The carriage of a rail-mounted lifting arm is a welded grid standing on a 12 mm steel plate, and this rib runs lengthwise through it. Measured from the rib's middle and the plate's top face, its ends meet the flat inner faces of two end bars, 48 mm high, at ±246 mm. Two cross ribs, 12 mm thick and 48 mm high, cross it at ±119 mm; each has a slot 12.2 mm wide, open at the bottom and 24.1 mm high. The rib takes a quarter of the arm's overturning moment: 280 Nm at mid-length, falling to nothing at the ends and reversing as the arm swings. It works indoors. The deburring tumbler takes pieces up to 300 mm.

The rib needs depth in the middle and a way past two cross ribs. It is laser-cut from 12 mm S355, which welds readily to the rest of the grid. At 48 mm high it is level with the cross ribs and the end bars. The bending stress at mid-length is 280 Nm / 4,608 mm³ = 61 MPa.

Two slots, 12.2 mm wide and open at the top, make half-lap joints, so both ribs stay in one piece and locate each other for welding. The slots leave 23.9 mm of height. There the moment is about 150 Nm, and the stress about 131 MPa even if the weld in the joint is ignored.

At 492 mm the rib is too long for the tumbler, so its edges are broken on the mill. It is painted with the welded carriage.

The model, in build123d:

```python
"""Long rib, drawn lying on its side: x runs along it from its middle, and y up from the plate's top face."""

from build123d import *

FRAME_L = 516
BAR_T = 12
RIB_H = 48
RIB_X = 119
LAP_PLAY = 0.2
Z = Vector(0, 0, 1)
BOTH = (-1, 1)


def rib_outline(length, lap_at, lap_z):
    with BuildSketch() as s:
        Rectangle(length, RIB_H, align=(Align.CENTER, Align.MIN))
        with Locations(*[(k * lap_at, lap_z) for k in BOTH]):  # half laps
            Rectangle(BAR_T + LAP_PLAY, RIB_H + LAP_PLAY, mode=Mode.SUBTRACT)
    return s.sketch


def long_rib_outline():
    return rib_outline(FRAME_L - 2 * BAR_T, RIB_X, RIB_H)


outline = long_rib_outline()
thickness = BAR_T

with BuildPart() as part:
    extrude(outline, thickness, dir=Z)

result = part.part
```
